Subject: cover over a robot joint's motor, carrying the rear rotor bearing. Datum is the housing face it lands on, z away from the motor.

Housing: 88 mm bore, M3 threads on a 94 mm circle at ±45°, ±90° and ±135°. The motor's windings end at z −3 and the rotor at z −7. The 37 × 7 bearing spans z −0.96 to 6.04; a plate with three M3 screws on a 45 mm circle, at 30°, 150° and 270°, holds it down. It takes the gear's thrust both ways.

A brake pin runs in an 8 mm press-in bush at radius 36, 90°; a hard stop hits it sideways with about 1 kN. A heat block, 8 × 60 mm, lies across radius 39 at −90°, with two M3 screws 50 mm apart, and brings 3 W. Wires pass at 0° and 180°, outside radius 34. 12,000 a year.

This cover has to centre a bearing, hold a brake bush and carry heat to the housing. Aluminium 6061-T6 does all three, turned so that spigot and bearing seat share one axis, then drilled and notched.

The disc is 104 mm across and 6 mm thick, with a 1.5 mm spigot in the housing's 88 mm bore. That leaves 1.5 mm over the windings. Near the centre it reaches 1 mm deeper, where the rotor leaves room, and so forms a 1.5 mm lip under the bearing.

The deck lies at z 6, so the bearing stands 0.04 mm proud and the plate nips its outer ring against the lip. Thrust is then taken both ways.

Two slots 14 mm wide, open at the edge, let the wires past. The bush hole is 0.02 mm undersize for the press fit. All threads go right through.

The model, in FreeCAD:

```python
"""Large end shield. Here the housing face lies at z 10, so every z is 10 more than in the brief."""

import math
import FreeCAD as App
import Part
from FreeCAD import Vector

SLIP = 0.02
LEAD = 0.5
CLEAR = {2: 2.2, 3: 3.4, 4: 4.5, 6: 6.6, 8: 8.5}
r = 58
bearing_r, bearing_w = 18.5, 7
stator, air_gap = 44, 30.5
sleeve_z, post_circle, post_angles = 10, 47, (45, 135, -135, -45)
shield_angle, brake_angle, brake_circle = 90, 90, 36
board, way, way_width, lead_angle = 52, 34, 14, 180
bridge_angle, bridge = -90, 39
SHIELD = 6
SPIGOT = 1.5
RETAINER_NIP = 0.04
BUSH_D = 8
BOARD_POST = 16
HEAT_SCREW_PITCH = 50
deck_z = sleeve_z + SHIELD
snap_z = deck_z + RETAINER_NIP
rear_z = snap_z - bearing_w
board_z = deck_z + BOARD_POST
retainer_circle, retainer_angles = bearing_r + 4, [brake_angle + a for a in (60, 180, 300)]
shield_angles = (shield_angle, -shield_angle)
DOWEL_TIGHT = 0.02


def circle_of(r, angles, z=0):
    """Places on a bolt circle."""
    return [Vector(r * math.cos(math.radians(a)), r * math.sin(math.radians(a)), z) for a in angles]


def section(points):
    """The half section (r, z) of a round piece."""
    corners = [Vector(u, 0, v) for u, v in points]
    return Part.Face(Part.makePolygon(corners + corners[:1]))


def holes(places, d, depth):
    """Flat-bottomed holes under the places."""
    return [Part.makeCylinder(d / 2, depth, p - Vector(0, 0, depth)) for p in places]


def end_shield_profile():
    under, lip_r = sleeve_z - SPIGOT, bearing_r - 2
    spigot_r = stator - SLIP
    return [(lip_r, under - 1),
            (air_gap - LEAD, under - 1), (air_gap, under - 1 + LEAD),
            (air_gap, under),
            (spigot_r - LEAD, under), (spigot_r, under + LEAD),
            (spigot_r, sleeve_z), (board, sleeve_z),
            (board, deck_z - LEAD), (board - LEAD, deck_z),
            (bearing_r + LEAD, deck_z), (bearing_r, deck_z - LEAD),
            (bearing_r, rear_z), (lip_r, rear_z)]


def wire_way(angle):
    """A round-ended way, open at the rim."""
    half = way_width / 2
    start, end = way + half, way + r
    a, b = Vector(start, half, 0), Vector(start, -half, 0)
    c, d = Vector(end, -half, 0), Vector(end, half, 0)
    wire = Part.Wire([
        Part.Arc(a, Vector(way, 0, 0), b).toShape(),
        Part.LineSegment(b, c).toShape(),
        Part.LineSegment(c, d).toShape(),
        Part.LineSegment(d, a).toShape(),
    ])
    solid = Part.Face(wire).extrude(Vector(0, 0, board_z))
    return solid.rotated(Vector(0, 0, 0), Vector(0, 0, 1), angle)


HEAT_AT = App.Placement(circle_of(bridge, [bridge_angle], deck_z)[0],
                        App.Rotation(Vector(0, 0, 1), bridge_angle))
HEAT_SCREWS = [Vector(0, k * HEAT_SCREW_PITCH / 2, 0) for k in (-1, 1)]


def shield_threads():
    return circle_of(retainer_circle, retainer_angles, deck_z) + [HEAT_AT.multVec(p) for p in HEAT_SCREWS]


part = section(end_shield_profile()).revolve(Vector(0, 0, 0), Vector(0, 0, 1), 360)
cutters = holes(circle_of(post_circle, post_angles + shield_angles, deck_z), CLEAR[3], 10)
cutters += holes(circle_of(brake_circle, [brake_angle], deck_z), BUSH_D - DOWEL_TIGHT, 10)
cutters += holes(shield_threads(), 3, 10)
# ways for the wires from the port and for the motor leads
cutters += [wire_way(a) for a in (0, lead_angle)]

result = part.cut(cutters).removeSplitter()
Part.show(result)
```
